Background: a drone's equipment deck stands on its cross spar, a thin-walled aluminium tube 38.1 × 12.7 with sharp corners. Two of these pieces, 40 either side of the centre, join them.

Datum: deck underside, above the spar's axis; y across the spar's width.

- Spar top 4 below the deck.
- Deck screws: M3, at y = ±22.7, from above.
- A camera swings beneath: its top comes to 26.5 below the deck and its sides to 31 from the aircraft's centre, and it needs 5 to sway.
- In a hard landing the spar may twist against the deck by 20 N m at each piece, either way.
- The piece must not creep along the spar or turn on it.
- The spar's ends are free when it is fitted.
- 240 a year.

The twist sets the form. Since it acts either way, the spar needs a closed eye round it and not a cap that could open. With its ends free, the piece slides on. It is milled from 6061-T6 bar, 7.94 mm thick, 50.8 mm wide and 20.6 mm high. That height leaves nearly 6 mm above the camera, which needs 5.

The eye is 38.3 × 12.9 mm, with 0.1 mm all round for glue. Round reliefs of 2 mm at its corners clear the spar's sharp edges, which a milling cutter's radius would foul. Nearly 4 mm of metal remains above and below the spar.

The deck screws stand 45.4 mm apart, so 20 N m puts 20,000 / 45.4 = 440 N on one M3. Each has 8 mm of thread. A third M3 thread enters the eye from one side, 13.5 mm below the deck. Its screw's tip sits in a hole in the spar's wall and locates the piece while the glue sets.

The model, in CadQuery:

```python
"""Saddle. A closed eye, slid along the spar and bonded; the deck is screwed down on two of them. Its top is z = 0."""

import cadquery as cq

M3_TAP = 2.5
SPAR_W = 38.1
SPAR_H = 12.7
SPAR_GLUE = 0.1  # glue line between the spar and the metal round it
SADDLE_BRIDGE = 4  # between the spar's top and the deck
SADDLE_SCREW_Y = 22.7
SADDLE = (7.938, 50.8, 20.637)
SADDLE_RELIEF = 2
SADDLE_LOCK = 13.5  # so far under the deck a screw's tip locates each saddle in the spar's wall
SADDLE_THREAD, SADDLE_DRILL = 8, 10.5
SADDLE_EYE, SADDLE_EYE_Z = (SPAR_W + 2 * SPAR_GLUE, SPAR_H + 2 * SPAR_GLUE), -SADDLE_BRIDGE - SPAR_H / 2

eye = (
    cq.Workplane("YZ", origin=(0, 0, SADDLE_EYE_Z))
    .rect(*SADDLE_EYE)
    .extrude(SADDLE[0], both=True)
)
reliefs = (  # clear the spar's sharp corners
    cq.Workplane("YZ", origin=(0, 0, SADDLE_EYE_Z))
    .rarray(*SADDLE_EYE, 2, 2)
    .circle(SADDLE_RELIEF / 2)
    .extrude(SADDLE[0], both=True)
)
lock = cq.Workplane("XZ", origin=(0, 0, -SADDLE_LOCK)).circle(1.5).extrude(SADDLE[1])

result = (
    cq.Workplane("XY")
    .box(*SADDLE, centered=(True, True, False))
    .translate((0, 0, -SADDLE[2]))
    .cut(eye)
    .cut(reliefs)
    .faces(">Z")
    .workplane(origin=(0, 0, 0))
    .pushPoints([(0, SADDLE_SCREW_Y), (0, -SADDLE_SCREW_Y)])
    .cboreHole(M3_TAP, 3, SADDLE_THREAD, SADDLE_DRILL)
    .cut(lock)
)
```
